What we need is the top plate of a six-legged motion platform. It carries 500 kg, centred. Datum is the plate's centre, seen from above.

Customers' fixtures use M10 threads on a 120 mm grid, 12 by 12, centred. Below, three joint blocks sit at 555 mm radius, at 60°, 180° and 300°. Each has a 10 mm foot with 11 mm holes at ±55 and ±78 mm radially and ±119 mm across. It locates on 8 mm dowels at 60 mm inward, 98 mm anticlockwise, and 60 mm outward, 98 mm clockwise.

On top lie six steel channels along x, flush with the +x edge. Their 9 mm holes are at x −600, 0 and 480, y ±180, ±224 and ±420.

The plate may weigh 120 kg at most. Dry hall, 20 a year.

The grid spans 1,320 mm, so the plate is 1,350 mm square, with 15 mm outside the last threads.

Fixtures can't use the whole grid: the channels' 40 mm flanges lie on the rows at y ±180 and ±420 and cover 48 of the 144 threads. Nothing in the plate can free them, because the brief puts the channels' holes on those very rows. The plate follows the brief, and the lead engineer must choose before it is drilled: keep the channels there and leave fixtures 96 threads, or move the channels and their holes outward, the holes at y ±180 and ±224 by 38 mm, to ±218 and ±262, and those at ±420 by 60 mm, to ±480. Moving them is the better choice if what stands on the channels can follow: all 144 threads come free, and every flange stays at least 20 mm from the nearest row.

Weight settles the material. At 20 mm, 6061-T6 weighs 1.35² × 0.02 × 2,700 = 98 kg; steel would weigh 286 kg. The 20 mm also gives M10 threads two diameters of depth, which aluminium needs when fixtures are changed often.

Bending is mild. One block's third of the load, 1,635 N at 555 mm from the centre, gives about 10 MPa across the full width.

The outline is laser-cut from flat tooling plate, so the faces need no milling. It is then drilled, tapped and reamed: 144 grid threads, 24 more for the blocks, six 7.98 mm holes that grip the dowels, and 18 clearance holes for the channels' M8 screws. All go right through, so no depth has to be set.

CAD program (build123d, mm):

```python
"""Deck."""

import math
from build123d import *

UPPER_R = 555
CORNERS = (90, 210, 330)
DECK_TURN = -30
CLEAR = {3: 3.2, 4: 4.5, 6: 6.6, 8: 9, 10: 11, 16: 18}
DOWEL_D = 8
DOWEL_SEAT = DOWEL_D - 0.02
BLOCK_BOLTS = [(x, y) for x in (-78, -55, 55, 78) for y in (-119, 119)]  # outward and clockwise from the block's middle; a straight driver reaches them past the block's joints
BLOCK_DOWELS = [(-60, -98), (60, 98)]
DECK_W, DECK_R, GRID, GRID_COUNT = 1350, 6, 120, 12
DECK_T = 20  # 25 is more aluminium than the laser cuts
RAILS = [(-442, 1), (-202, -1), (-202, 1), (202, -1), (202, 1), (442, -1)]  # each channel's back, and the way it opens
RAIL_SCREWS, RAIL_GAUGE = (-600, 0, 480), 22


def sin(a):
    return math.sin(math.radians(a))


def cos(a):
    return math.cos(math.radians(a))


def spot(azimuth, radial, across=0, z=0):
    return Vector(radial * cos(azimuth) - across * sin(azimuth), radial * sin(azimuth) + across * cos(azimuth), z)


UPPER_ON_DECK = [corner + 60 - DECK_TURN for corner in CORNERS]
DECK_GRID = [((i - (GRID_COUNT - 1) / 2) * GRID, (j - (GRID_COUNT - 1) / 2) * GRID) for j in range(GRID_COUNT) for i in range(GRID_COUNT)]
DECK_BOLTS = [tuple(spot(a, UPPER_R + x, -y))[:2] for a in UPPER_ON_DECK for x, y in BLOCK_BOLTS]
DECK_DOWELS = [tuple(spot(a, UPPER_R + x, -y))[:2] for a in UPPER_ON_DECK for x, y in BLOCK_DOWELS]
DECK_RAIL_HOLES = [(x, y + way * RAIL_GAUGE) for y, way in RAILS for x in RAIL_SCREWS]
DECK_THREADS = DECK_BOLTS + [p for p in DECK_GRID if all(math.dist(p, q) > 2 * CLEAR[8] for q in DECK_BOLTS + DECK_DOWELS + DECK_RAIL_HOLES)]

with BuildPart() as deck:
    with BuildSketch():
        RectangleRounded(DECK_W, DECK_W, DECK_R)
        for holes, d in ((DECK_THREADS, 10), (DECK_DOWELS, DOWEL_SEAT), (DECK_RAIL_HOLES, CLEAR[8])):
            with Locations(*holes):
                Circle(d / 2, mode=Mode.SUBTRACT)
    extrude(amount=DECK_T)

result = deck.part
```
